Every leg of a six-legged motion platform ends in a universal joint: a steel cross between two forks. This is the fork.

Origin at the joint's centre, pivot along x, seat toward +z.

- The cross is 116 mm wide along x and turns between the ears.
- From outside, a pin with a 50 mm shank enters each ear along x. Its 88 mm flange seats at x = ±85, under three M8 screws on a 35 mm radius, the first toward +z.
- All that swings with the cross stays within 110 mm of the centre.
- The seat lies at z = 145 on a face at least 200 mm across with a 156 mm bore, free for at least 10 mm of depth. Six M10 screws stand on an 88 mm radius, at 45, 90, 135, 225, 270 and 315° from x; their heads lie on the fork's side.
- Load: 77 kN along the leg, either way. For the two forks on the leg itself, that is along z. From the forks on floor and platform, the leg leans up to 70° off z about the pivot, and up to 27° toward one ear. Sideways, the cross pushes only one pin, outward. Its taper roller bearings also push both pins outward, each with 0.31 of the load across that pin.
- Three forks in four ride on moving parts, so weight counts.
- 48 a year.

With 77 kN to carry and weight to save, I choose 7075-T6. Seat and spigot are turned; then the fork is milled from both flanks, and each ear from its outside.

The ears stand 120 mm apart, which leaves the cross 2 mm a side, and are 25 mm thick up to z = 50, to reach the flange seats at 85. Each is 90 mm wide round a 50 mm bore. The section across that bore is 40 × 25 = 1,000 mm², so half of 77 kN gives 38.5 MPa. The width also leaves 6 mm outside the M8 threads.

The bridge begins at z = 115, 5 mm clear of everything that swings, and is 30 mm thick up to the seat. A 12 mm fillet eases the inner root of each ear, where bending is worst. The spigot is 155.85 mm across and 6 mm high, so it enters the bore by hand.

At 25 mm all the way up, the ears are too weak for the forks on floor and platform. A leg 27° to one side pushes one ear outward with 77 × sin 27° = 35 kN. Across each pin it puts half of 77 × cos 27°, or 34.3 kN, so the taper bearings add 0.31 × 34.3 = 10.6 kN. Where the fillet begins, 103 mm from the pivot, the 90 × 25 mm section then bends at 45,600 × 103 / 9,375 = 501 MPa. The lean about the pivot puts up to 32.2 kN across each ear, which adds 32,200 × 103 / 33,750 = 98 MPa. That makes 599 MPa, and 7075-T6 bar this thick yields at some 400 MPa. So each ear keeps the blank's full 200 mm diameter from z = 50 up to the bridge. It is 40 mm thick there in its middle, and its root sees about 45,600 × 103 / 20,700 + 32,200 × 103 / 45,500 = 300 MPa. At z = 50, the 25 mm section sees 45,600 × 50 / 9,375 + 32,200 × 50 / 33,750 = 291 MPa. A 3 mm radius eases the step, and clears the pin's flange by 3 mm. The thicker roots add 0.4 kg to a fork.

CAD program (CadQuery, mm):

```python
"""Yoke. The joint's centre is the origin, the pivot runs along x, the seat looks up."""

import math
import cadquery as cq

CLEAR = {3: 3.4, 4: 4.5, 5: 5.5, 6: 6.6, 8: 9, 10: 11, 12: 13.5, 16: 17.5}
LEAD_IN = 0.8  # chamfer on every spigot, seat and shaft end
YOKE_D, YOKE_GAP, YOKE_W, YOKE_FILLET, EAR_R = 200, 120, 170, 12, 45
YOKE_BRIDGE, YOKE_SEAT = 115, 145  # from the joint's centre
EAR_STEP, EAR_STEP_FILLET = 50, 3  # from this height up to the bridge, the ears keep the blank's full diameter
PILOT_D, PILOT_H, PILOT_PLAY = 156, 6, 0.15
YOKE_BOLT_R, YOKE_BOLT_ANGLES = 88, (45, 90, 135, 225, 270, 315)
TRUNNION_D = 50
TRUNNION_BOLT_R = 35
TRUNNION_BOLTS = 3


def circle(r, angles):
    """Points on a bolt circle."""
    return [(r * math.cos(math.radians(a)), r * math.sin(math.radians(a))) for a in angles]


YOKE_BOLTS = circle(YOKE_BOLT_R, YOKE_BOLT_ANGLES)
PILOT_R = (PILOT_D - PILOT_PLAY) / 2
PILOT_TOP = YOKE_SEAT + PILOT_H
YOKE_BLANK = [
    (0, EAR_STEP),
    (YOKE_D / 2, EAR_STEP),
    (YOKE_D / 2, YOKE_SEAT - LEAD_IN),
    (YOKE_D / 2 - LEAD_IN, YOKE_SEAT),
    (PILOT_R, YOKE_SEAT),
    (PILOT_R, PILOT_TOP - LEAD_IN),
    (PILOT_R - LEAD_IN, PILOT_TOP),
    (0, PILOT_TOP),
]

blank = cq.Workplane("XZ").polyline(YOKE_BLANK).close().revolve(360, (0, 0, 0), (0, 1, 0))

# both flanks, beside the ears' thicker roots
flanks = (
    cq.Workplane("XY", origin=(0, 0, EAR_STEP))
    .pushPoints([(0, EAR_R + YOKE_D / 2), (0, -EAR_R - YOKE_D / 2)])
    .rect(2 * YOKE_D, YOKE_D)
    .extrude(YOKE_BRIDGE - EAR_STEP)
)

bolt_holes = (
    cq.Workplane("XY", origin=(0, 0, YOKE_BRIDGE))
    .pushPoints(YOKE_BOLTS)
    .circle(CLEAR[10] / 2)
    .extrude(YOKE_SEAT - YOKE_BRIDGE)
)

ears = (
    cq.Workplane("YZ")
    .moveTo(-EAR_R, YOKE_BRIDGE)
    .lineTo(-EAR_R, 0)
    .threePointArc((0, -EAR_R), (EAR_R, 0))
    .lineTo(EAR_R, YOKE_BRIDGE)
    .close()
    .extrude(YOKE_W / 2, both=True)
)

# the gap between the ears, with the fillets at their inner roots
gap = cq.Workplane("XY").box(YOKE_GAP, 2 * EAR_R, 2 * YOKE_BRIDGE).edges("|Y").fillet(YOKE_FILLET)

trunnion_bore = cq.Workplane("YZ").circle(TRUNNION_D / 2).extrude(YOKE_W, both=True)
trunnion_screws = (
    cq.Workplane("YZ")
    .polarArray(TRUNNION_BOLT_R, 90, 360, TRUNNION_BOLTS)
    .circle(4)
    .extrude(YOKE_W, both=True)
)

yoke = (
    blank.cut(flanks)
    .cut(bolt_holes)
    .union(ears)
    .cut(gap)
    .cut(trunnion_bore)
    .cut(trunnion_screws)
)

# the trunnion bores' outer mouths
yoke = (
    yoke.edges("%CIRCLE")
    .filter(lambda e: abs(e.radius() - TRUNNION_D / 2) < 0.01 and abs(e.Center().x) > YOKE_W / 2 - 1)
    .chamfer(LEAD_IN)
)

# the steps above the ears' outer faces
yoke = (
    yoke.edges("|Y")
    .filter(lambda e: abs(abs(e.Center().x) - YOKE_W / 2) < 0.01)
    .fillet(EAR_STEP_FILLET)
)

result = yoke
```
